At the back of a robot's base, a plate closes the cable opening and carries two heavy-duty bulkhead sockets and a small hatch with the backup batteries; 400 are needed a year, for dusty halls. Seen from behind, with the opening's centre line as x = 0 and y = 0 at 67 mm above the floor, the base's flat face is 225 wide and 122 high, its opening is 188 × 88 with 12 mm corners, from y = −43 to 45, and six M5 threads lie at x = 0 and ±102, y = ±52. The sockets centre on x = 36, y = −23 and 25, each with an 86 × 35 body cut-out and four M4 screws at 103 × 32, and the hatch centres on x = −62, y = 2, with M4 screws at 63 × 87 and a 50 × 74 board that must pass through.

Twelve M4 screws have to hold in this plate, and nobody can reach behind it with a nut. That sets the thickness: 4.76 mm steel gives an M4 thread almost seven turns, where 3 mm would give four. The hatch's four threads open wholly or partly onto the base's face, so their screws must end inside the plate: M4 × 8, through the 3 mm hatch and a 0.8 mm washer, reach 4.2 mm in, which is six turns. S235 cut by laser makes the outline, three windows and six 5.5 mm holes in one run; only the M4 threads are added afterwards, and paint keeps rust off.

The plate measures 222 × 116, so it stays inside the base's face and covers the opening all round. The hatch window is 54 × 78, which lets the board through with 2 mm to spare on each side. Between the two socket windows 13 mm of metal remains, and 28 mm between them and the hatch, so the plate stays stiff when a hood is levered on.

CAD program (FreeCAD, mm):

```python
"""Connector plate."""

import FreeCAD as App
import Part
from FreeCAD import Vector

CLEAR = {3: 3.4, 4: 4.5, 5: 5.5, 6: 6.6, 8: 9, 10: 11, 12: 13.5}
PLATE_W = 222
PLATE_H = 116
PLATE_Z = 67
SOCKET_Y, SOCKET_Z = -36, (44, 92)
SOCKET_CUT = (86, 35)
SOCKET_HOLES = (103, 32)
HATCH_Y, HATCH_Z, HATCH, HATCH_CUT = 62, 69, (72, 96), (54, 78)
THICK_SHEET = 4.76


def corners(at, length, width):
    return [(at[0] + a * length / 2, at[1] + b * width / 2) for a, b in ((1, 1), (-1, 1), (-1, -1), (1, -1))]


def centred(size, r, x=0, y=0):
    """A block of the sheet with rounded corners."""
    block = Part.makeBox(size[0], size[1], THICK_SHEET, Vector(x - size[0] / 2, y - size[1] / 2, 0))
    return block.makeFillet(r, [e for e in block.Edges if e.BoundBox.ZLength > THICK_SHEET / 2])


def bore(at, d):
    return Part.makeCylinder(d / 2, THICK_SHEET, Vector(at[0], at[1], 0))


PLATE_TAPS = [(y, z) for y in (-102, 0, 102) for z in (-52, 52)]
SOCKET_AT = [(-SOCKET_Y, z - PLATE_Z) for z in SOCKET_Z]
HATCH_AT = (-HATCH_Y, HATCH_Z - PLATE_Z)
HATCH_SCREWS = (HATCH[0] - 9, HATCH[1] - 9)


def make_connector_plate():
    sheet = centred((PLATE_W, PLATE_H), 4)
    windows = [centred(SOCKET_CUT, 2, *at) for at in SOCKET_AT] + [centred(HATCH_CUT, 3, *HATCH_AT)]
    holes = [bore(p, CLEAR[5]) for p in PLATE_TAPS]
    drilled = [bore(p, 4) for at in SOCKET_AT for p in corners(at, *SOCKET_HOLES)]
    drilled += [bore(p, 4) for p in corners(HATCH_AT, *HATCH_SCREWS)]
    return sheet.cut(windows + holes + drilled)


result = make_connector_plate()
Part.show(result)
```
